A disinfection robot has a white neck with three upright lamp windows, and each needs a small strip that finishes the neck above it. The strip lies on a vertical flat, 88 mm wide and 32 mm high, with two M3 threaded holes 60 mm apart; measured from the line through them, the 66 mm wide window begins 14 mm below and the head's underside lies 18 mm above. When the neck sinks, strip and screw heads pass a notch 86 mm wide that leaves 5.5 mm in front of the flat. It carries no load, is wiped with peroxide cleaners and sits beside UV-C lamps; 600 are needed a year.

The strip has to be wider than the 66 mm window and still pass an 86 mm notch, so it is 84 mm long, which leaves 1 mm at each end. Its height of 20 mm stays 4 mm above the window and 8 mm below the head.

It is cut from 3 mm white ASA sheet, flat on both sides, so it needs no tool. With a button head of 1.65 mm the stack stands 4.65 mm proud, inside the 5.5 mm allowed. Two 3.4 mm holes take the M3 screws. The corners are rounded to 6 mm, so a wiping cloth doesn't catch. UV-C will age the surface in time, and two screws make the strip easy to replace.

The part in FreeCAD (millimetres):

```python
"""Brow. The small cover over each neck window.

Built lying on its back: x runs along the line through the screws, y points up the neck, and z points out from its flat.
"""

import FreeCAD as App
import Part
from FreeCAD import Vector

WALL = 3  # thickness of the sheet
BROW = (84, 20)
BROW_SCREW_X = 30
CLEAR = {3: 3.4, 4: 4.5, 5: 5.5, 6: 6.6}


def holes(shape, d, places):
    """Through holes in the sheet."""
    drills = [Part.makeCylinder(d / 2, WALL + 2, Vector(x, y, -1)) for x, y in places]
    return shape.cut(drills)


brow = Part.makeBox(BROW[0], BROW[1], WALL, Vector(-BROW[0] / 2, -BROW[1] / 2, 0))
corners = [e for e in brow.Edges if e.BoundBox.ZLength > WALL / 2]
brow = brow.makeFillet(6, corners)
brow = holes(brow, CLEAR[3], [(-BROW_SCREW_X, 0), (BROW_SCREW_X, 0)])

result = brow
Part.show(result)
```
